- Needed: the inlet-side wall of a spiral blower casing, 400 a year.
- The 315 mm wheel is fitted and removed through this wall, along the shaft.
- Datum: shaft axis, seen from the inlet, x right, y up, in mm.
- Curved wall, outer face: counterclockwise quarter arcs about (−20.5, 20.5), (−20.5, −20.5), (20.5, −20.5), (20.5, 20.5), radii 184.5, 225.5, 266.5, 307.5; then vertical at x = 328 up to y = 205.
- Outlet's inner wall: outer face at x = 69.75, from y = 205 down to the first arc.
- Inlet cover: 364 mm in diameter, with eight M6 bolts on a 344 mm circle, the first on the x axis, fitted from the front. It seals on this wall.
- Load through the cover: 250 N across the shaft, 42 mm in front of the wall.
- Damp, slightly greasy air inside.

The wheel decides the opening: 325 mm passes 315 mm with 5 mm to spare all round. It also leaves a flat land nearly 20 mm wide under the 364 mm cover for a seal.

The load is light. A push of 250 N at 42 mm is 10.5 N·m, and over eight bolts the worst sees 2 × 10.5 / (8 × 0.172) = 15 N. Sheet of 2 mm mild steel is enough and keeps weight down.

Nobody can hold nuts behind this wall once the cover is on. Eight 8 mm holes therefore take the pilots of M6 weld nuts on the inside. They leave 5.5 mm of metal to the edge of the opening.

The outline matches the outer faces of the curved and straight walls, so the sheet lies on their edges and is welded along the corner. It is laser cut complete, which avoids a blanking tool.

The model, in OpenSCAD:

```openscad
// Front plate.

$fn = 360;

SHEET = 2;
SCROLL_TOP = 205;
SCROLL_STEP = 41;
SCROLL_R = SCROLL_TOP - SCROLL_STEP / 2;
ARC_CENTRES = [for (p = [[-1, 1], [-1, -1], [1, -1], [1, 1]]) p * SCROLL_STEP / 2];
ARC_RADII = [for (i = [0:3]) SCROLL_R + i * SCROLL_STEP];
OPENING_D = 325; // the wheel passes through it
KNEE_ANGLE = 60;
KNEE_R = 2;
KNEE_X = ARC_CENTRES[0][0] + (SCROLL_R + KNEE_R + SHEET) * cos(KNEE_ANGLE);
MOUTH_H = 205;
MOUTH_X0 = KNEE_X - KNEE_R - SHEET;
MOUTH_X1 = ARC_CENTRES[3][0] + ARC_RADII[3];
BOLT_PCD = 344;
BOLTS = 8;
NUT_HOLE_D = 8; // pilot of a DIN 929 M6 weld nut

// A point of the scroll's i-th arc.
function on_arc(i, angle) = ARC_CENTRES[i] + ARC_RADII[i] * [cos(angle), sin(angle)];

// The scroll's wall, from an angle of the first arc round to the mouth.
function spiral(start, steps = $fn / 4) = [
    for (i = [0:3])
        let (begin = max(start, 90 * i), end = 90 * (i + 1))
            for (k = [0:steps - 1]) on_arc(i, begin + (end - begin) * k / steps),
    on_arc(3, 360),
    [MOUTH_X1, MOUTH_H]
];

module side_outline() {
    crease = acos((MOUTH_X0 - ARC_CENTRES[0][0]) / SCROLL_R);
    polygon(concat(spiral(crease), [[MOUTH_X0, MOUTH_H]]));
}

module plate() {
    linear_extrude(SHEET)
        difference() {
            side_outline();
            circle(d = OPENING_D);
            for (i = [0:BOLTS - 1])
                rotate(i * 360 / BOLTS)
                    translate([BOLT_PCD / 2, 0])
                        circle(d = NUT_HOLE_D);
        }
}

plate();
```
